All day the operator of a benchtop crimping press, working indoors, pushes keys and switches on the front of its control box, of which 600 are built a year. Counting x from the middle and z from the underside of the box's 1.2 mm floor, there come through it key caps of 11.5 x 9.5 mm (x 31/54/77, z 37/65), a pilot light that needs 3.4 mm (31, 48), a window of 70 x 26 (54, 129), a snap-in 230 V rocker for a hole of 22 x 28 (-73, 50) and a 16 mm button (-28, 50), and a circuit board hangs behind it on six posts for 4.2 mm holes (x 10/98, z 29/73/151). M4 studs stand up from the floor at x ±116, 11 mm behind the face, and a hood, inside ±131.8 wide and 184.8 high, brings M4 screws down at x ±100, 10 mm behind it. A 0.3 mm PET overlay, glued to the face, holds the window behind its own opening of 66 x 22, and an M4 earth stud is welded to the panel's back at (-28, 88).

The panel carries a board and takes finger pressure, and it must join the floor below and the hood above. I cut it by laser from 1.2 mm DC01 and bend an 18 mm flange back at top and bottom. The flanges keep the thin face from giving under a finger. The lower one lies on the floor over the studs, and the upper one holds nuts for the hood's screws.

At 263 mm the panel is 0.3 mm a side narrower than the hood's inside. Its upper corners are cut back to 260.6 mm, because the hood's bends are round inside.

Each key has 0.3 mm of play all round, or 0.23 once the panel is coated, so a cap does not rub if the board sits slightly off, and the window has 0.4, or 0.33 coated. The rocker's hole has to end up at 22 x 28, as the switch snaps into it. The steel is powder-coated, with the earth point masked. Some 0.07 mm of powder on each edge would leave a hole cut at 22 x 28 at about 21.86 x 27.86, which is 0.14 mm too tight. A pilot light's hole cut at 3.4 would likewise come down to 3.26 mm. So I cut the rocker's hole at 22.15 x 28.15 and the pilot light's at 3.55, which leaves 22.01 x 28.01 and 3.41 once they are coated.

The model, in FreeCAD:

```python
"""Front panel. x counts from the middle and z from the underside of the box's floor; the face is at y = -35, and y runs to the rear."""

import FreeCAD as App
import Part
from FreeCAD import Vector

CLEAR = {3: 3.4, 4: 4.5, 5: 5.5, 6: 6.6, 8: 9, 10: 11}
STANDOFF_D, CLINCH_HOLE = 4.2, 5.4
SHEET_T = 1.2
BOX_W = 266
BOX_H = 186
PANEL_Y = -35
BOX_BACK = 55
FLANGE = 18
BOX_HALF, BOX_CEILING = BOX_W / 2 - SHEET_T, BOX_H - SHEET_T
HOOD_TOP_X, HOOD_TOP_Y = (-100, 100), (PANEL_Y + 10, BOX_BACK - 10)
PANEL_STUDS = [(x, PANEL_Y + 11) for x in (-116, 116)]
WINDOW, WINDOW_AT = (66, 22), (54, 129)
KEYPAD_AT = (54, 51)
KEY_CAP = (11.5, 9.5)
KEY_PITCH = (23, 28)
KEYS = [(KEYPAD_AT[0] + i * KEY_PITCH[0], KEYPAD_AT[1] + j * KEY_PITCH[1] / 2) for j in (1, -1) for i in (-1, 0, 1)]
PILOT_AT, PILOT_HOLE = (31, 48), 3.55  # 3.4 once coated
ROCKER_HOLE = (22.15, 28.15)  # 22 x 28 once coated
ROCKER_AT = (-73, 50)
LAMP_BUTTON_AT = (-28, 50)
LAMP_BUTTON_HOLE = 16.2
CONTROL_AT = (54, 90)
CONTROL_HOLES = [(x, z) for x in (-44, 44) for z in (-61, -17, 61)]
Y, Z = Vector(0, 1, 0), Vector(0, 0, 1)


def both(half, middle=0):
    return middle - half, middle + half


def shifted(places, by):
    return [(u + by[0], v + by[1]) for u, v in places]


def rectangles(size, span, places, radius=0, grow=0):
    """Blocks over a span of Y, centred on places in x and z."""
    width, height = size[0] + grow, size[1] + grow
    blocks = []
    for x, z in places:
        block = Part.makeBox(width, span[1] - span[0], height, Vector(x - width / 2, span[0], z - height / 2))
        if radius:
            middle = sum(span) / 2
            block = block.makeFillet(radius, [e for e in block.Edges if abs(e.CenterOfMass.y - middle) < 1e-6])
        blocks.append(block)
    return blocks


def front_rounded(half, y, z, radius):
    """A block with its two long front edges rounded."""
    block = Part.makeBox(2 * half, y[1] - y[0], z[1] - z[0], Vector(-half, y[0], z[0]))
    edges = [e for e in block.Edges if abs(e.CenterOfMass.y - y[0]) < 1e-6 and abs(e.CenterOfMass.x) < 1e-6]
    return block.makeFillet(radius, edges)


def folded(half, y, z, t):
    """A channel of bent sheet, open at the back; the inner radius is one thickness."""
    outside = front_rounded(half, y, z, 2 * t)
    inside = front_rounded(half + 1, (y[0] + t, y[1] + t), (z[0] + t, z[1] - t), t)
    return outside.cut(inside)


def drill(d, axis, span, places):
    length = span[1] - span[0]
    if axis == Y:
        return [Part.makeCylinder(d / 2, length, Vector(x, span[0], z), Y) for x, z in places]
    return [Part.makeCylinder(d / 2, length, Vector(x, y, span[0]), Z) for x, y in places]


def clear_hood_corners():
    """Narrows a top flange, so that it stays out of the hood's bends"""
    return rectangles((2 * SHEET_T + 0.6, 10), (PANEL_Y, BOX_BACK), [(x, BOX_CEILING) for x in both(BOX_HALF)])


def key_openings(span):
    return rectangles(KEY_CAP, span, KEYS, 1, grow=0.6) + drill(PILOT_HOLE, Y, span, [PILOT_AT])


def panel_openings(span, window_grow, rocker_grow):
    return (
        key_openings(span)
        + rectangles(WINDOW, span, [WINDOW_AT], 1, grow=window_grow)
        + rectangles(ROCKER_HOLE, span, [ROCKER_AT], grow=rocker_grow)
        + drill(LAMP_BUTTON_HOLE, Y, span, [LAMP_BUTTON_AT])
    )


mid, face = SHEET_T / 2, (PANEL_Y, PANEL_Y + SHEET_T)
low, high = SHEET_T + mid, BOX_CEILING - mid
panel = folded(BOX_HALF - 0.3, (PANEL_Y, PANEL_Y + FLANGE), (SHEET_T, BOX_CEILING), SHEET_T)
panel = panel.cut(clear_hood_corners())
panel = panel.cut(
    panel_openings(face, 4.8, 0)
    + drill(STANDOFF_D, Y, face, shifted(CONTROL_HOLES, CONTROL_AT))
    + drill(CLEAR[4], Z, both(mid, low), PANEL_STUDS)
    + drill(CLINCH_HOLE, Z, both(mid, high), [(x, HOOD_TOP_Y[0]) for x in HOOD_TOP_X])
)

result = panel.removeSplitter()
Part.show(result)
```
